- Outer half of a robot's right forearm. With an inner half, which it meets at x 0, it also carries the hand.
- Datum: elbow axis on the forearm's centre line; x outward, z up along the arm.
- Metal bracket inside: a tongue from x 4 to 10 with 3.4 mm holes at z -80 and -142, and an elbow plate from x 26.5 to 31 with six M3 output screws on an 18 mm circle. These must be reachable with the shell on.
- The inner half is held by an M3 screw into the tongue at z -62, 5 mm behind the forearm's centre line, through its own boss that reaches across to x 4, and by a 2.9 mm thread-forming screw into this shell at z -157.
- The upper arm's elbow ring, 54 mm across, reaches out to x 25.5.
- The upper arm is 64 mm across; the elbow folds 140 degrees. With the arm straight, the upper arm's centre line lies 3 mm behind the elbow axis. From x 25.5 outward the upper arm is cut away to a radius of 34.5 mm round that axis, as room for this shell's cheek.
- Hand: a rubber ball centred at z -215, its flat top at z -184, with an M8 stud. Its nut is 13 mm across flats.
- 1 kg may hang on the hand.
- 30 a year.

The shell is cover and structure at once, because the metal tongue ends well above the hand. With the forearm level, 10 N at z -215 loads the lower tongue screw with 10 x 135 / 62 = 22 N. Sintered PA12 with a 2.5 mm wall carries that easily, and it suits a shape with scoops and pockets.

Two thread-forming screws come through the tongue into 10 mm bosses with 2.3 mm pilots. The wrist is solid for 18 mm and holds half of a hexagonal pocket for the hand's nut. The inner shell closes the other half, so the nut can neither turn nor fall out.

At the elbow the shell widens over the bracket's plate, and six 3.2 mm holes let a key reach the output screws. The crook is scooped out to 67 mm, so the 64 mm upper arm fits into it at full fold. Toward the hand the forearm tapers to 37 mm. A ring line and small holes mark the elbow's outside.

The model, in build123d:

```python
"""Right forearm outer shell. It is drawn as the left one, with x outward, and mirrored at the end: in the result, outward is -x."""

import functools
import math
from dataclasses import dataclass
from build123d import *

SHOULDER_SEAT = 66
SHOULDER_X = 134
LIMITS = {"waist": (-58, 58), "hip pitch": (-118, 118), "hip roll": (-21, 88), "hip yaw": (-58, 58), "knee": (0, 123), "ankle pitch": (-50, 20), "ankle roll": (-25, 25),
          "shoulder pitch": (-190, 70), "shoulder roll": (-10, 180), "arm twist": (-130, 130), "elbow": (0, 140)}
CLEARANCE = {2: 2.2, 2.5: 2.9, 3: 3.4, 4: 4.5, 5: 5.5, 6: 6.6}
HEAD = {2: 3.8, 2.5: 4.5, 3: 5.5, 4: 7, 5: 8.5}  # ISO 4762
PILOT = 2.3  # for thread-forming screws of 2.9 in nylon
PROUD = 1.5  # the output bearing stands out of the housing and centres it in its link
RUNNING_GAP = 1  # between two links at a joint
BULKHEAD, SHIELD, PAD, BOARD, BOARD_ROOM, COVER_FLOOR = 3.5, 2, 0.5, 1.6, 4.5, 1
SOCKET_PITCH = 14.6


@dataclass(unsafe_hash=True)
class Actuator:
    """One size of actuator. Its axis is z, the link that holds it begins at z = 0, and the output looks along +z."""
    name: str
    od: float
    bearing: tuple  # crossed rollers: bore, outside, width, rollers' circle
    gears: tuple  # length, the ring's pitch circle, ratios of the two stages, width of the first, key pins
    motor: tuple  # stator outside, stack, end turns, stator bore, rotor bore
    torque: tuple  # the motor's rated and peak torque, N m, and its rpm at 48 V
    rotor_bearing: tuple  # bore, outside, width
    mount: tuple  # the link's flange: thickness, outside, screw, count, dowel, the dowels' angles
    output: tuple  # screw, screw circle, dowel
    board_d: float
    sockets: int = 1  # two share the knee's current
    planets: int = 3  # of the output stage
    teeth: int = 80  # of the ring gear
    short: "Actuator" = None  # a long size has the output bearing, seal, end shield, pad, board, cover and plug of this one

    def __post_init__(self):
        self.base = self.short or self
        self.bore, self.race, self.width, self.rollers = self.bearing
        self.stator, self.stack, self.turns, self.gap_d, self.hub = self.motor
        self.journal, self.seat, self.seat_width = self.rotor_bearing
        self.plate, self.ring, self.mount_screw, self.mount_count, self.mount_dowel, self.dowel_angles = self.mount
        self.screw, self.circle, self.dowel = self.output
        self.recess = self.circle + HEAD[self.screw] + 1  # round the output screws' heads
        self.ratio = self.gears[2] * self.gears[3]
        self.flange_d, self.gear_d, self.shield_d = math.floor(self.rollers - 0.5), self.race - 3, self.stator + 1
        self.mount_circle, self.cover_circle = (self.od + self.race) / 2, self.stator + 4.3
        self.sun_shank, self.lip = self.journal / 2 + 1, self.seat * 0.9
        self.lead_r, self.socket_r = self.board_d / 2 - 3.5, self.board_d / 2 - 2 * self.sockets
        self.socket_ys = [(k - (self.sockets - 1) / 2) * SOCKET_PITCH for k in range(self.sockets)]
        self.z_link = self.plate + RUNNING_GAP  # the near face of the driven link
        self.z_face = self.z_link + 1  # the output flange ends in that link's pilot
        self.z_hub = PROUD - 3  # flange and planet carrier meet inside the bearing
        self.z_race = PROUD - self.width
        self.z_gear = self.z_race - self.gears[0]
        self.z_stack = self.z_gear - BULKHEAD - 0.5 - self.turns
        self.z_rear_bearing = self.z_stack - self.stack + 4
        self.z_shield = self.z_stack - self.stack - self.turns - 0.5
        self.z_end = self.z_shield - SHIELD / 2  # the shield centres the cover on the housing
        self.z_board = self.z_shield - SHIELD - PAD
        self.z_magnets = self.z_board + 2
        self.z_back = self.z_board - BOARD - BOARD_ROOM - COVER_FLOOR


SMALL = Actuator("Small", 50, (25, 41, 8, 32.7), (12, 35, 6, 6, 3, 2), (42, 14, 2.5, 28, 21), (0.2, 0.56, 6600), (8, 12, 3.5), (5, 54, 2.5, 6, 2.5, (0,)), (3, 18, 2), 40, teeth=70)
HIP = Actuator("Hip", 66, (30, 55, 10, 42.1), (14, 48, 6, 5, 3.5, 2), (58, 15, 3, 42, 33), (0.69, 1.95, 3600), (10, 15, 4), (6, 70, 3, 6, 3, (0,)), (4, 22, 3), 56)
ROLL = Actuator("Hip roll", HIP.od, HIP.bearing, (16, *HIP.gears[1:5], 4), (HIP.stator, 26, *HIP.motor[2:]), (1.19, 3.38, 3400), HIP.rotor_bearing, (HIP.plate, HIP.ring, 3, 8, 3, (0, 180)), (5, 22.5, 3), HIP.board_d,
                planets=4, short=HIP)
KNEE = Actuator("Knee", 76, (40, 65, 10, 52), (19, 57, 6, 5, 4.5, 4), (68, 26, 3.5, 45, 36), (1.68, 4.7, 3400), (10, 15, 4), (6, 80, 3, 8, 3, (0, 180)), (5, 30, 4), 66, 2)
WEB = {SMALL: 2.5, HIP: 4, ROLL: 4, KNEE: 4}  # of a link, under the heads of the output screws
YOKE_SCREW_RISE = 5  # the screws of a yoke's covers, over their lower edge


@dataclass(unsafe_hash=True)
class Limb:
    """Leg or arm from the roll axis down to knee or elbow: pitch bracket, yoke, sleeve and fold bracket; under the covers"""
    size: Actuator  # pitch and twist
    roll_size: Actuator  # of the same diameter
    fold_size: Actuator  # knee or elbow
    pitch_x: float  # the front of the pitch actuator
    drop: float  # the pitch axis over the roll axis
    bracket: tuple  # the pitch bracket's plate: outer face, thickness, radius
    roll_y: float  # the front of the roll actuator
    yoke: tuple  # the upright's thickness and half width, the base's thickness, the front edge of the base
    seam: float  # the gap in which the limb twists
    sleeve: tuple  # outside, lower end, length of the plug in it, its screws
    plug_angles: tuple
    fold: tuple  # the front of the knee or elbow actuator
    socket_way: tuple  # where its socket looks
    neck: float  # half the width of the fold bracket's plate
    cover_screws: tuple  # their heights on the sleeve
    shroud: tuple  # over the roll actuator: the angle at which it is screwed to the bracket, length; its panel's angle, half width and inset

    def __post_init__(self):
        self.pitch = Plane((self.pitch_x, 0, self.drop), (0, 1, 0), (1, 0, 0))
        self.roll = Plane((0, self.roll_y, 0), (0, 0, 1 if self.drop else -1), (0, -1, 0))
        self.roll_seat = Plane(self.roll.origin, (0, 0, 1) if self.drop else (-1, 0, 0), (0, -1, 0))  # its socket looks where the yoke never comes
        self.twist = Plane((0, 0, self.seam - RUNNING_GAP / 2 - self.size.plate), (0, 1, 0), (0, 0, 1))
        self.hinge = Plane(self.fold, self.socket_way, (1, 0, 0))
        self.sleeve_r = self.sleeve[0] / 2
        self.yoke_bottom = self.seam + RUNNING_GAP / 2
        self.yoke_screw_z = self.yoke_bottom + YOKE_SCREW_RISE
        self.cover_screw_r, self.tab_r = self.size.od / 2 + 6.3, self.size.ring / 2 + 5
        self.base_z = self.sleeve[1] - self.size.plate  # under the fold bracket's collar
        self.shroud_seat = Plane(self.roll.origin, Vector(1, 0, 0).rotate(Axis.Y, -self.shroud[0]), (0, -1, 0))
        self.plug_screw_z = self.sleeve[1] + self.sleeve[2] / 2


UPPER_ARM = 170
ELBOW_FORWARD = 3
ARM = Limb(SMALL, SMALL, SMALL, SHOULDER_SEAT - SHOULDER_X, 0, (-33, 8, 20), -18, (6.5, 18, 8, -22), -62.5, (57, -135, 10, 3), (45, 135, 225, 315), (20.5, -ELBOW_FORWARD, -UPPER_ARM), (0, 0, 1), 11, (-80, -104), (152, 42, 90, 21, 12))
ELBOW_SEAT = Plane((ARM.fold[0], 0, 0), (0, 0, 1), (1, 0, 0))
FOREARM_ROWS = [(-184, -18.5, 18.5, -18.5, 18.5, 2), (-150, -21.5, 21.5, -20, 21, 2.1), (-105, -26, 26, -21, 24, 2.4), (-68, -30.5, 31.5, -23, 26, 3), (-40, -34.5, 36, -25, 27, 4), (0, -36, 36.5, -26, 27, 5),
                (11, -36, 36.5, -24, 24.5, 5), (19, -35.5, 36, -18, 18.5, 5), (24, -34.5, 35, -11, 11, 5), (26, -33, 33.5, -5, 5, 5)]
GROOVE = (0.8, 0.5)
ELBOW_DISH = 36
DISH_HOLES = (20, -20)
SMALL_HOLE = 2.5
ELBOW_INNER_X = -31.3
CHEEK_SWEEP = 34.5
ELBOW_LIP = (-20, (-21, -12.5, 20), (19, -12.5, 20), -14.5)  # the forearm's lip behind the elbow: its height at the inner cheek, two corners in x and z, its height at the outer cheek
INNER_CHEEK, TONGUE_MOUTH_Z = [(0, -20, 16.5), (1.5, -37, 16.5)], -45.5  # the forearm's inner cheek beside the crook, as circles in y and z; the end of the crook's floor at the bracket
TONGUE_X, TONGUE_SCREWS, FOREARM_SCREWS = (4, 10), ((0, -80), (0, -142)), ((5, -62), (0, -157))
SIDE, FRONT = Plane.YZ, Plane.XZ  # sketches of (y, z) and (x, z)


def outline(corners):
    """A closed sketch through corners (u, v) or (u, v, radius)."""
    edges, ends = [], []
    for before, here, after in zip(corners[-1:] + corners[:-1], corners, corners[1:] + corners[:1]):
        p = Vector(here[:2])
        if len(here) < 3:
            ends.append((p, p))
            continue
        a, b = ((Vector(q[:2]) - p).normalized() for q in (before, after))
        half = math.acos(a.dot(b)) / 2
        ends.append((p + a * (here[2] / math.tan(half)), p + b * (here[2] / math.tan(half))))
        edges.append(Edge.make_three_point_arc(ends[-1][0], p + (a + b).normalized() * (here[2] / math.sin(half) - here[2]), ends[-1][1]))
    edges += [Edge.make_line(a[1], b[0]) for a, b in zip(ends, ends[1:] + ends[:1]) if (a[1] - b[0]).length > 1e-6]
    face = Face(Wire(edges))
    return face if face.normal_at().Z > 0 else -face


def hull(circles):
    """The sketch that a belt encloses, laid anticlockwise round circles (u, v, radius)."""
    edges, normals = [], []
    for a, b in zip(circles, circles[1:] + circles[:1]):
        normals.append(math.atan2(b[1] - a[1], b[0] - a[0]) - math.acos((a[2] - b[2]) / math.dist(a[:2], b[:2])))
    on = lambda c, angle: (c[0] + c[2] * math.cos(angle), c[1] + c[2] * math.sin(angle))
    for k, (a, b) in enumerate(zip(circles, circles[1:] + circles[:1])):
        edges.append(Edge.make_line(on(a, normals[k]), on(b, normals[k])))
        if a[2]:
            middle = normals[k - 1] + (normals[k] - normals[k - 1]) % math.tau / 2
            edges.append(Edge.make_three_point_arc(on(a, normals[k - 1]), on(a, middle), on(a, normals[k])))
    face = Face(Wire(edges))
    return face if face.normal_at().Z > 0 else -face


def oblong(u0, u1, v0, v1, radius=0):
    return outline([(u, v, radius) if radius else (u, v) for u, v in ((u0, v0), (u1, v0), (u1, v1), (u0, v1))])


def slab(sketch, plane, start, end, mode=Mode.ADD):
    """Extrudes a sketch from start to end along a plane's normal; on FRONT these are values of y."""
    start, end = (-end, -start) if plane is FRONT else (start, end)
    extrude(plane.offset(start) * sketch, end - start, dir=plane.z_dir, mode=mode)


def block(xs, ys, zs, mode=Mode.ADD, radius=0):
    slab(oblong(*sorted(xs), *ys, radius), Plane.XY, *zs, mode)


def spun(profile):
    """The solid that a profile of (radius, z) gives about z."""
    return Solid.revolve(Plane.XZ * outline(profile), 360, Axis.Z)


def turned(profile, *places, mode=Mode.ADD):
    """Revolves a profile about z, or about each of the places."""
    solid = spun(profile)
    add([place * solid for place in places or [Location()]], mode=mode)


def tube(outside, inside, z0, z1):
    return [(inside / 2, z0), (outside / 2, z0), (outside / 2, z1), (inside / 2, z1)]


def disc(d, z0, z1, *places, mode=Mode.ADD):
    turned(tube(d, 0, z0, z1), *places, mode=mode)


def bore(d, z0, z1, *places):
    disc(d, z0, z1, *places, mode=Mode.SUBTRACT)


def counterbored(d, grip, room, *places):
    """Clearance holes for screws whose heads bear on z = 0."""
    turned([(0, room), (0, -grip), (CLEARANCE[d] / 2, -grip), (CLEARANCE[d] / 2, 0), (HEAD[d] / 2 + 0.25, 0), (HEAD[d] / 2 + 0.25, room)], *places, mode=Mode.SUBTRACT)


def facing(point, way, across=None):
    """A place at a point, with its z along a way."""
    return Plane(origin=point, x_dir=across, z_dir=way).location


def circle_of(d, angles, z=0, seat=Plane.XY):
    """Places on a circle; a number in place of the angles spaces so many evenly, astride x."""
    angles = [(k + 0.5) * 360 / angles for k in range(angles)] if isinstance(angles, int) else angles
    return [seat.location * Rot(0, 0, angle) * Pos(d / 2, 0, z) for angle in angles]


def even(rows, count):
    """Rows at even steps, on curves that pass through the given ones and never overshoot them."""
    steps = [math.hypot(b[0] - a[0], math.dist(a[1:5], b[1:5]) / 2) for a, b in zip(rows, rows[1:])]
    rates = [[(v - u) / h for u, v in zip(a, b)] for a, b, h in zip(rows, rows[1:], steps)]
    slopes = [rates[0], *([2 * p * q / (p + q) if p * q > 0 else 0 for p, q in zip(a, b)] for a, b in zip(rates, rates[1:])), rates[-1]]
    out = []
    for i in range(count):
        s, k = i * sum(steps) / (count - 1), 0
        while k < len(steps) - 1 and s > steps[k]:
            s, k = s - steps[k], k + 1
        t, h = s / steps[k], steps[k]
        out.append([(1 + 2 * t) * (1 - t) ** 2 * a + t * (1 - t) ** 2 * h * p + t * t * (3 - 2 * t) * b + t * t * (t - 1) * h * q for a, b, p, q in zip(rows[k], rows[k + 1], slopes[k], slopes[k + 1])])
    return out


def cross_section(z, x0, x1, y0, y1, fullness):
    """A closed curve between an ellipse (fullness 2) and an oblong."""
    points = []
    for k in range(32):
        c, s = math.cos((k + 5) * math.tau / 32), math.sin((k + 5) * math.tau / 32)
        r = (abs(c) ** fullness + abs(s) ** fullness) ** (-1 / fullness)
        points.append(Vector((x0 + x1 + (x1 - x0) * r * c) / 2, (y0 + y1 + (y1 - y0) * r * s) / 2, z))
    return Wire([Edge.make_spline(points, periodic=True, parameters=list(range(33)))])


def skin(rows, wall=0, ends=(0, 0), count=18):
    """A smooth solid through rows. With a wall it is the room inside, whose two ends are drawn in by "ends"."""
    z0, z1 = rows[0][0], rows[-1][0]
    height = lambda z: z0 + ends[0] + (z - z0) * (z1 - z0 - sum(ends)) / (z1 - z0)
    return Solid.make_loft([cross_section(height(z), x0 + wall, x1 - wall, y0 + wall, y1 - wall, n) for z, x0, x1, y0, y1, n in even(rows, count)])


def output_places(a, seat=Plane.XY, z=0):
    return circle_of(a.circle, 6, z, seat)


def forearm_plate(grow=0):
    return hull([(0, 0, 18.5 + grow), (-1, -31, 3 + grow), (8, -40, 3 + grow), (15, -40, 3 + grow)])


def forearm_tongue(grow=0):
    return hull([(12.5, -38, 6.5 + grow), *[(y, z, 6 + grow) for y, z in TONGUE_SCREWS]])


def pads(d, length, *places):
    """Bosses that stand on places and run out into a cover's wall."""
    return [place * spun(tube(d, 0, 0, length)) for place in places]


def prism(sketch, plane, start, end):
    return Solid.extrude(plane.offset(start) * sketch, plane.z_dir * (end - start))


FOREARM_TIES = [facing((TONGUE_X[0] - 3, *FOREARM_SCREWS[0]), (-1, 0, 0)), facing((-4, *FOREARM_SCREWS[1]), (-1, 0, 0))]
WRIST_Z = FOREARM_ROWS[0][0]


@functools.cache
def forearm_shell():
    seat, x = ELBOW_SEAT.location, ELBOW_SEAT.origin.X
    inner, outer = ELBOW_INNER_X - 0.5, x + SMALL.plate + 0.6
    folded = Rot(LIMITS["elbow"][1], 0, 0) * Pos(0, ELBOW_FORWARD, 0)  # the upper arm, as the fully bent forearm sees it
    cheeks = [seat * spun(tube(2 * CHEEK_SWEEP - 1, 0, outer - x, 30)), seat * spun(tube(2 * CHEEK_SWEEP - 12, 0, -70, inner - x))]
    crook = folded * prism(outline([(0, 0), (0, 120), (-33.2, 120), (-33.2, 45), (-31, 0)]), SIDE, -60, outer)
    tongue = [facing((TONGUE_X[1], y, z), (1, 0, 0)) for y, z in TONGUE_SCREWS]
    bosses = pads(10, 30, *tongue) + pads(9, 60, FOREARM_TIES[0] * Pos(0, 0, -3)) + pads(9, 80, FOREARM_TIES[1] * Pos(0, 0, -40))
    with BuildPart() as part:
        add(skin(FOREARM_ROWS, count=30))
        add(skin(FOREARM_ROWS, 2.5, (0, 2.5), 30).cut(*bosses, spun(tube(60, 0, WRIST_Z - 5, WRIST_Z + 18)), folded * prism(oblong(-50, 50, -36, 36), Plane.XY, -10, 120), seat * spun(tube(60, 0, -70, 30))), mode=Mode.SUBTRACT)
        bore(SMALL.ring + 3, inner - x, outer - x, seat)
        slab(outline([(inner, 0), (inner, ELBOW_LIP[0]), *ELBOW_LIP[1:3], (outer, ELBOW_LIP[3]), (outer, 0)]), FRONT, 0, 40, Mode.SUBTRACT)
        add(crook.cut(cheeks[1], prism(hull(INNER_CHEEK), SIDE, -70, inner)), mode=Mode.SUBTRACT)
        add((folded * spun(tube(67, 0, 0, 120))).cut(*cheeks), mode=Mode.SUBTRACT)  # the crook is a plain scoop
        slab(forearm_plate(0.4), SIDE, 0, x + SMALL.z_link + 4.8, Mode.SUBTRACT)
        slab(forearm_tongue(0.5), SIDE, TONGUE_X[0], TONGUE_X[1], Mode.SUBTRACT)
        bore(SMALL.circle + 7, 0, SMALL.z_face + WEB[SMALL] + 3.4, seat)
        bore(3.2, 0, 20, *output_places(SMALL, ELBOW_SEAT))  # a key reaches the output screws through these
        bore(6, 0, 20, seat)
        bore(SMALL_HOLE, -2, 1, *[facing((FOREARM_ROWS[5][2], 0, z), (1, 0, 0)) for z in DISH_HOLES])
        add((seat * spun(tube(ELBOW_DISH, ELBOW_DISH - 2 * GROOVE[0], 0, 30))).cut(skin(FOREARM_ROWS, GROOVE[1], count=30)), mode=Mode.SUBTRACT)
        bore(PILOT, 0, 10.7, *tongue)
        counterbored(3, 4, 60, *FOREARM_TIES)
        bore(PILOT, -15, 0, FOREARM_TIES[1])
        bore(8.4, WRIST_Z, WRIST_Z + 19)
        with BuildSketch(Plane.XY.offset(WRIST_Z + 6)):
            RegularPolygon(6.7, 6, major_radius=False)  # for the hand's M8 nut
        extrude(amount=7.2, mode=Mode.SUBTRACT)
    return part.part


def forearm_parting():
    """The inner half's share: its side, and its boss that reaches across to the bracket."""
    return prism(oblong(-60, 60, -250, 60), SIDE, -60, 0).fuse(*pads(9.6, 20, FOREARM_TIES[0] * Pos(0, 0, -3)))


@functools.cache
def make_left_forearm_outer_shell():
    with BuildPart() as part:
        add(forearm_shell())
        add(forearm_parting(), mode=Mode.SUBTRACT)
        slab(forearm_tongue(0.5), SIDE, 0, TONGUE_X[0], Mode.SUBTRACT)
        block((0, TONGUE_X[1]), (-5, 8), (TONGUE_MOUTH_Z, -30), Mode.SUBTRACT)
    return part.part


left = make_left_forearm_outer_shell()

with BuildPart() as right:
    add(left)
    mirror(about=Plane.YZ, mode=Mode.REPLACE)

result = right.part
```
